Please design the cover for the head of a hand-held dispenser. It also guides the push-button and carries the dose dial. Measure from the housing's top face, z = 0, on the button's axis; front is −y.

The housing ends in an oval lip, 39.3 mm wide, from y = −23.2 to +27.6, with a 0.25 mm bead at z = −1.4. A 2.2 × 6.5 mm tapping screw comes up at y = 19.8, its head seated at z = −3.2 under a pad of the housing whose top is at z = −2.

The dial fills z = 1.4 to 8.4. It is Ø34.4 for its lowest 0.6 mm, narrows above that by 0.5 mm a side per millimetre, and has a Ø15.3 bore. The thumb turns it from the front, and its ticks pass y = +11 on top.

The button's stem, Ø11.6, slides 8.5 mm. Below it a carrier with two wings, 1.85 mm thick and 14.5 mm across, must not turn and must stop at z = 2 against a spring force of about 5 N. The pressed button comes down to z = 10.9. We build 20,000 a year.

Cover, bearing and guide can be one ABS injection moulding, because the loads are small.

A central tube does three jobs. Its outside, Ø15, carries the dial. Its bore, Ø11.9 at the top, guides the stem. Two slots, 2.35 mm wide at the mouth, key the carrier's wings and end at z = 2, where the wings stop. The tube reaches down to z = −9.5 for a long guide, with draft inside and out.

The roof is 1.8 mm thick and ends at z = 10.2, which leaves 0.7 mm under the pressed button. The front is cut away for the thumb, and a 4 mm square window lies over the ticks.

The skirt snaps over the housing's bead, shallow enough to be stripped off the mould's core. The bead only keeps the rim shut. The screw, in a Ø4.6 boss, takes the carrier's push.

CAD program (build123d, mm):

```python
"""Head cap. z = 0 is the housing's top face; FLARE's heights, DECK, DIAL_Z and WING_TOP count from the housing's underside, 167.6 below it."""

from math import atan2, degrees, radians, sqrt, tan
from build123d import *

DRAFT = 0.6
SLOPE = tan(radians(DRAFT))
UP = (Align.CENTER, Align.CENTER, Align.MIN)
PLAY = 0.15  # a side, between mouldings that run or slip together
RIM = (12, 17, 2.5, -8, 15.8, 33, 20)
FLARE = [(150, 0), (154, 0.03), (157, 0.11), (160, 0.29), (162.5, 0.57), (164, 0.82), (165, 1)]  # the housing's flare below its lip: height, share of the way to the rim
DECK, LIP_H, SKIRT_T, BEAD, BEAD_FLANK = 167.6, 1.4, 1.4, 0.25, 30
SKIRT, BRIM, ROOF, CAP_H = FLARE[-1][0] - DECK, 1.7, 8.4, 10.2
DOME_Y, DOME_A, DOME_B, DOME_LEAN, DOME_T = 1.8, 19.3, 21, 0.5, 1.5
TUBE_D, TUBE_END = 15, -9.5
CAP_SCREW_Y = 19.8
CAP_BOSS_D = 4.6
CAP_BOSS_Z = -2
DIAL_Z = 169
DIAL_R = 17.2
DIAL_LAND = 0.6
TICK_R = 11
DIAL_H = DECK + ROOF - DIAL_Z
STEM_D = 11.6
WING_T = 2
WING_TOP = DECK + 2


def oval(sizes, grow=0, z=0):
    """Six tangent arcs: a round back, two sides, two corners and a front."""
    yb, rb, xc, yc, rc, rs, rf = sizes
    back, corner = Vector(0, yb, z), Vector(xc, yc, z)
    span, way = (corner - back).length, (corner - back).normalized()
    along = (span**2 + (rs - rb) ** 2 - (rs - rc) ** 2) / (2 * span)
    side = back + way * along + Vector(way.Y, -way.X) * sqrt((rs - rb) ** 2 - along**2)
    front = Vector(0, yc + sqrt((rf - rc) ** 2 - xc**2), z)
    a, b, c = (back - side).normalized(), (corner - side).normalized(), (corner - front).normalized()
    right = [centre + out.normalized() * (r + grow) for centre, r, out in ((back, rb, a), (side, rs, a + b), (corner, rc, b), (corner, rc, b + c), (corner, rc, c))]
    ring = [back + (0, rb + grow), *(Vector(-p.X, p.Y, z) for p in right), front - (0, rf + grow), *right[::-1]]
    return Face(Wire([Edge.make_three_point_arc(ring[i - 2], ring[i - 1], ring[i]) for i in range(1, 12, 2)]))


def lip(deck, play=0):
    """The body's beaded lip, which the cap's skirt snaps over."""
    crest = oval(RIM, -SKIRT_T - play, deck - LIP_H)
    with BuildPart(mode=Mode.PRIVATE) as beaded:
        extrude(oval(RIM, -SKIRT_T - BEAD - play, deck + SKIRT), -SKIRT)
        extrude(crest, LIP_H, taper=degrees(atan2(BEAD, LIP_H)))
        extrude(crest, -LIP_H / 2, taper=BEAD_FLANK)
    return beaded.part


def dome(low, high, inset=0):
    """The cap's oval cone between two heights."""
    less = [(z, inset + (z - BRIM) * DOME_LEAN) for z in (low, high)]
    return Solid.make_loft([Wire(Edge.make_ellipse(DOME_A - d, DOME_B - d, Plane((0, DOME_Y, z)))) for z, d in less], ruled=True)


def dial_room():
    """The cone in which the dial turns, under the cap."""
    r = DIAL_R + 2 * PLAY + (DIAL_Z + DIAL_LAND - DECK) * DOME_LEAN
    return Solid.make_cone(r, r - ROOF * DOME_LEAN, ROOF)


with BuildPart() as cap:
    extrude(oval(RIM, 0, SKIRT + 0.6), BRIM - SKIRT - 0.6, taper=7)
    fillet(cap.edges().group_by(Axis.Z)[-1], 1.8)
    extrude(oval(RIM, -0.3, SKIRT), 0.6, taper=-degrees(atan2(0.3, 0.6)))
    with BuildPart() as crown:
        add(dome(BRIM - 0.2, CAP_H))
        fillet(crown.edges().sort_by(Axis.Z)[-1], 5)
    add(dome(-1, ROOF, DOME_T), mode=Mode.SUBTRACT)
    add([dial_room(), lip(0)], mode=Mode.SUBTRACT)
    # Boss for the screw
    seat = Plane((0, CAP_SCREW_Y, CAP_BOSS_Z))
    add(Solid.make_cone(CAP_BOSS_D / 2, CAP_BOSS_D / 2 + 0.2, 12, seat) & dome(CAP_BOSS_Z, ROOF, 0.8))
    add(Solid.make_cone(0.9, 0.8, 5.8, seat), mode=Mode.SUBTRACT)
    # Window for the thumb
    with BuildSketch(Plane.XY.offset(BRIM)) as window:
        Polygon((0, -2), (-20, -14.5), (-20, -25), (20, -25), (20, -14.5))
        Circle(DIAL_R - DIAL_H * DOME_LEAN, mode=Mode.SUBTRACT)
        fillet(window.vertices().group_by(Axis.Y)[-1], 1.5)
    extrude(amount=CAP_H, mode=Mode.SUBTRACT)
    # Tube that guides the stem, carries the dial, and keys and stops the carrier
    with Locations((0, 0, TUBE_END)):
        Cone(TUBE_D / 2 - (ROOF - TUBE_END) * SLOPE, TUBE_D / 2, ROOF - TUBE_END, align=UP)
        Cone(STEM_D / 2 + PLAY + (CAP_H - TUBE_END) * SLOPE, STEM_D / 2 + PLAY, CAP_H - TUBE_END, align=UP, mode=Mode.SUBTRACT)
    with BuildSketch(Plane.XY.offset(TUBE_END)):
        Rectangle(TUBE_D + 1, WING_T + 0.35)
    extrude(amount=WING_TOP - DECK - TUBE_END, taper=DRAFT, mode=Mode.SUBTRACT)
    # Window over the dial's ticks
    with BuildSketch(Plane.XY.offset(ROOF)):
        with Locations((0, TICK_R)):
            RectangleRounded(4, 4, 1)
    extrude(amount=CAP_H - ROOF, mode=Mode.SUBTRACT)

result = cap.part
```
